Between the side frame and each wheel of a small classroom robot there is a gap on the axle. This spacer fills it, so that a pupil who leans on the wheel can't push it against the frame.

- Datum: the frame's outer face. The wheel's hub ends 4.1 mm from it and is 7.6 mm across.
- The axle is round here, 4.65 mm across, and turns at up to 175 rpm.
- The axle's hole in the frame opens into a counterbore 5.8 mm wide and 0.7 mm deep.
- Sideways push: up to 40 N from a thumb.
- The spacer must stay loose enough not to brake the wheel.
- Four per robot, 80,000 a year.

A plain ring does this job. It is 3.6 mm long, which leaves 0.5 mm of play in the 4.1 mm gap, so it doesn't clamp the wheel. The bore of 4.85 mm runs 0.2 mm clear of the axle.

The outside is 7.4 mm. It has to be well over 5.8 mm, or the ring would sink into the frame's counterbore. The remaining seat has about 16 mm², so 40 N presses with 2.5 MPa, which is little for ABS.

At 80,000 a year I mould it in a simple two-plate mould with no slides. The outside is drafted 0.6° from the middle to both ends, so the ring has no right or wrong way round.

The part in CadQuery (millimetres):

```python
"""Collar."""

import math
import cadquery as cq

WIDE = 7.4  # the ring's outside
HOLE = 4.85
DRAFT = 0.6
COLLAR_LONG = 3.6


def make_collar():
    """A spacer between the frame and the wheel. Z runs along the axle; z = 0 is the ring's middle, 2.1 mm out from the frame's outer face."""
    half = COLLAR_LONG / 2
    end_radius = WIDE / 2 - half * math.tan(math.radians(DRAFT))
    # widest in the parting plane z = 0
    return (
        cq.Workplane("XZ")
        .polyline([
            (HOLE / 2, -half),
            (end_radius, -half),
            (WIDE / 2, 0),
            (end_radius, half),
            (HOLE / 2, half),
        ])
        .close()
        .revolve(360, (0, 0, 0), (0, 1, 0))
    )


result = make_collar()
```
